Two slip rings bring 110 V DC at 1.8 A to a turning magnetic chuck, and this part carries them on the chuck's spindle and keeps them apart from it. The spindle is 30 mm in diameter. Measured upward from its lower end, the bare metal face of an earthed ring lies at 44 mm. The slip rings have 44 mm bores and 60 mm outsides, are 12 mm wide, and must sit centred at 10 mm and 30 mm, opposite their brushes. They go on from below. Each ring has a lead of 0.75 mm² that comes out of the hollow spindle's lower end, so the upper ring's lead has to get past the lower ring. The spindle turns at up to 225 rev/min in a closed housing where carbon dust collects. The shop makes 60 machines a year, with one of these in each.

Insulation and true running decide this part. Phenolic laminate does both: it insulates, stays stiff under pressed-on rings, and can be turned from tube.

The bore is 29.94 mm for a press on the spindle, and the 44.06 mm outside grips the rings. At the top a 52 mm collar, 8 mm wide, gives the upper ring a shoulder and keeps it 8 mm from the earthed ring. The sleeve stops 1 mm short of the spindle's end. This leaves 3 mm of sleeve below the lower ring, and with the 7 mm wall, about 10 mm of surface between live bronze and spindle, or 8 mm at the lead's slot.

A slot 6 mm wide runs up from the lower end to 8 mm inside the upper ring. It takes that ring's lead under the lower one. Its floor still leaves 2.5 mm of laminate over the spindle.

The model, in build123d:

```python
"""Slip sleeve.

Heights in the code are the machine's, with the spindle's lower end at 670. The piece's origin lies on the spindle's axis, 251 above that end, so the sleeve runs from z = -250 to -207.
"""

from build123d import *

CUT = Mode.SUBTRACT
TIGHT = 0.03
CHUCK_X = -318
CHUCK_UNDER = 921
SLIP_RING_Z = (680, 700)
SLIP_RING_BORE = 44
SLIP_SLEEVE_Z = (671, 714)
ORIGIN, ON_CHUCK = Location(), Pos(CHUCK_X, 0, 0)
CHUCK = Pos(CHUCK_X, 0, CHUCK_UNDER)


def about(datum, sizes_from=ORIGIN):
    """Features inside are sized from the machine's zero, or from sizes_from; the piece's origin is its datum."""
    return Locations(datum.inverse() * sizes_from)


def chamfered(points):
    """Each corner (u, v, -chamfer) becomes two."""
    for before, p, after in zip([points[-1], *points], points, [*points[1:], points[0]]):
        if len(p) == 3 and p[2] < 0:
            yield from (tuple(Vector(p[:2]) - (Vector(q[:2]) - Vector(p[:2])).normalized() * p[2])[:2] for q in (before, after))
        else:
            yield p


def outline(points):
    """A sketch through corners (u, v), (u, v, radius) or (u, v, -chamfer)."""
    with BuildSketch(mode=Mode.PRIVATE) as sketch:
        Polygon(*[p[:2] for p in chamfered(points)], align=None)
        for u, v, r in (p for p in points if len(p) == 3 and p[2] > 0):
            fillet(sketch.vertices().sort_by_distance((u, v, 0))[0], r)
    return sketch.sketch


def corners(u, v, r=0):
    return [(u[0], v[0], r), (u[1], v[0], r), (u[1], v[1], r), (u[0], v[1], r)]


def prism(axis, points, span, mode=Mode.ADD, edges=(0, 0)):
    """An outline extruded along X (y, z), Y (x, z) or Z (x, y); edges rounds its two ends, or chamfers them if negative."""
    plane, way = {"X": (Plane.YZ, Axis.X), "Y": (Plane.XZ, Axis.Y), "Z": (Plane.XY, Axis.Z)}[axis]
    face = outline(points).face().moved(Pos(way.direction * min(span)) * plane.location)
    solid = extrude(face, abs(span[1] - span[0]), dir=way.direction, mode=Mode.PRIVATE).solid()
    for end, r in zip((0, -1), edges):
        if r:
            rim = solid.faces().sort_by(way)[end].edges()
            solid = solid.fillet(r, rim) if r > 0 else solid.chamfer(-r, None, rim)
    add(solid, mode=mode)


def block(x, y, z, mode=Mode.ADD, r=0, axis="Z", edges=(0, 0)):
    """A block between three spans, with corners of radius r along axis."""
    u, v, span = {"X": (y, z, x), "Y": (x, z, y), "Z": (x, y, z)}[axis]
    prism(axis, corners(u, v, r), span, mode, edges)


def turned(profile, mode=Mode.ADD):
    """A profile of (radius, z) revolved about z."""
    add(revolve(outline(profile).face().moved(Plane.XZ.location), Axis.Z, mode=Mode.PRIVATE).solid(), mode=mode)


def stepped(start, steps, bore=0, mode=Mode.ADD, edge=0, root=0):
    """A shaft or bore along z from start, as (diameter, where that step ends); edge chamfers its outer corners, or a step's own third size does; root rounds its inner ones."""
    sizes, profile, z = [0, *[step[0] for step in steps], 0], [], start
    for before, (d, end, *own), after in zip(sizes, steps, sizes[2:]):
        size = own[0] if own else edge
        profile += [(d / 2, at, -size if d - other > 2 * size else root * (other - d > 4 * root)) for at, other in ((z, before), (end, after))]
        z = end
    mouth = -edge if bore else 0
    turned([(bore / 2, start, mouth), *profile, (bore / 2, z, mouth)], mode)


SLEEVE_SLOT = ((17.5, 30), (-3, 3), (SLIP_SLEEVE_Z[0] - 7, SLIP_RING_Z[1] + 2))

with BuildPart() as piece, about(CHUCK, ON_CHUCK):
    stepped(SLIP_SLEEVE_Z[0], [(SLIP_RING_BORE + 2 * TIGHT, SLIP_RING_Z[1] + 6), (52, SLIP_SLEEVE_Z[1])], 30 - 2 * TIGHT, edge=0.5)
    block(*SLEEVE_SLOT, CUT, 2.99, "X")  # for the upper ring's lead

result = piece.part
```
